- Carries and drives one side of a pool robot on tiled floors and walls.
- Two equal wheels on fixed axles, 367.8 mm apart and 60 mm above the floor. There is no tensioner.
- Sizes across the wheels from the frame's inner face, u = 0, in mm: smooth drum Ø100 from 5.3 to 21.5; then 40 teeth to 36.5, with tips at radius 49.9, 2.7 wide, and roots at 45.7; then a flange of radius 49.7, fitted after the track.
- Between the wheels, fixed rails stand at radius 45.3, above and below the axles' line.
- Room: u = 0 to 48.
- Rated pull 56 N, at which the returning run must stay taut; 12 m/min, both ways.
- Chlorinated or salted water, sun, sand, 5 to 35 °C.
- Quantity: 40,000 a year.

With fixed axles and no tensioner, the track must be its own spring. It is a closed loop of EPDM, 80 Shore A, without cord, since a cord would keep it from stretching onto the wheels.

The band is 44 mm wide and 7 mm thick. Its loop has 125 inner teeth and a free length for axles 357.2 mm apart, so fitting stretches it by 21.2 mm in 1,050.5, or 2.0 %. With a modulus near 9.4 MPa, 308 mm² gives about 58 N in each run. While the track is new, the returning run goes slack only at twice that, 117 N, above the rated 56.

That doesn't last. Rubber held stretched relaxes, and once 30 % of the tension is lost, which must be allowed for over the track's life, the run goes slack at 82 N, still above the rated pull. This is why the loop doesn't have 126 teeth. Fitting would then stretch it by only 12.8 mm, or 1.2 %, which gives 35 N in each run, and after the same loss the run would go slack at 49 N, 7 short of the rated pull. The shorter loop costs load: each axle carries 117 N from a new track, instead of 70.

The inner teeth are 4 mm high, which clears the wheels' roots by 0.3 mm and the rails by 0.7. They are 14 mm wide and run between drum and flange, 15 mm apart, so they also guide the track sideways.

Outside, 62 tapered cleats of 3 mm bring the radius to 60. They are evenly spaced, a little over two teeth apart, since 125 is odd. The loop is press moulded, and the mould parts near the edge of the inner teeth.

CAD program (build123d, mm):

```python
"""Track."""

import math
from build123d import *

DRAFT = 0.75


def lean(height, draft=DRAFT):
    return height * math.tan(math.radians(draft))


TRACK_R, CLEAT_H, BAND_T, LUG_H = 60, 3, 7, 4
TRACK_FROM, TRACK_TO, LUG_FROM, LUG_TO = 1, 45, 22, 36
BAND_R = TRACK_R - CLEAT_H - BAND_T
SPROCKET_TEETH, TRACK_TEETH, CLEATS = 40, 125, 62  # with a tooth more, the returning run would go slack once the rubber has relaxed
RUN_TEETH = (TRACK_TEETH - SPROCKET_TEETH) / 2
TRACK_PITCH = 2 * math.pi * (BAND_R + BAND_T / 2) / SPROCKET_TEETH
TRACK_HALF = RUN_TEETH * TRACK_PITCH / 2


def oblong(w, h, r=0):
    with BuildSketch() as s:
        RectangleRounded(w, h, r) if r else Rectangle(w, h)
    return s.face()


def span(x0, x1, y0, y1, r=0):
    return oblong(x1 - x0, y1 - y0, r).translate(((x0 + x1) / 2, (y0 + y1) / 2, 0))


def figure(*points):
    face = Face(Wire.make_polygon(points))
    return face if face.normal_at().Z > 0 else -face


def stadium(r):
    with BuildSketch() as s:
        SlotCenterToCenter(2 * TRACK_HALF, 2 * r)
    return s.face()


def drawn(outline, start, end, draft=DRAFT):
    """The outline drawn from height start to end, narrowing by the draft."""
    base = outline.translate((0, 0, start))
    if not draft:
        return Solid.extrude(base, (0, 0, end - start))
    tip = base.outer_wire().offset_2d(-lean(abs(end - start), draft), kind=Kind.INTERSECTION)
    return Solid.make_loft([base.outer_wire(), tip.translate((0, 0, end - start))], ruled=True)


def pad(outline, start, end, at=((0, 0),), on=Plane.XY, draft=DRAFT, mode=Mode.ADD):
    """A drafted extrusion at each place (x, y or x, y, turn) on the plane."""
    solid = drawn(outline, start, end, draft)
    add([solid.moved(on.location * Location((p[0], p[1], 0), p[2] if len(p) > 2 else 0)) for p in at], mode=mode)


def pocket(outline, start, end, at=((0, 0),), on=Plane.XY, draft=DRAFT):
    pad(outline, start, end, at, on, draft, Mode.SUBTRACT)


def track_stations(count):
    """Places on the wheels' centre line, each turned to look outward, that many evenly spaced round the loop."""
    half, out = TRACK_TEETH / 2, []
    for k in range(count):
        back, at = divmod(k * TRACK_TEETH / count, half)
        y, turn = -TRACK_HALF + min(at, RUN_TEETH) * TRACK_PITCH, 90 - max(at - RUN_TEETH, 0) * 360 / SPROCKET_TEETH
        out.append((-y, 0, turn + 180) if back else (y, 0, turn))
    return out


outer = BAND_R + BAND_T
with BuildPart() as p:
    pad(stadium(outer), TRACK_FROM, TRACK_TO, draft=0)
    pocket(stadium(BAND_R), TRACK_FROM, TRACK_TO, draft=0)
    cleat = Solid.make_loft([span(-w, w, TRACK_FROM + e, TRACK_TO - e).outer_wire().moved(Plane.YZ.offset(r).location)
                             for r, w, e in ((outer - 0.5, 3.6, 0.6), (TRACK_R, 2.3, 2.4))], ruled=True)
    add([cleat.moved(Location((y, z, 0), turn)) for y, z, turn in track_stations(CLEATS)])
    pad(figure((BAND_R + 0.5, -2.4), (BAND_R + 0.5, 2.4), (BAND_R - LUG_H, 1.3), (BAND_R - LUG_H, -1.3)), LUG_FROM, LUG_TO, track_stations(TRACK_TEETH), draft=0)

result = p.part
```
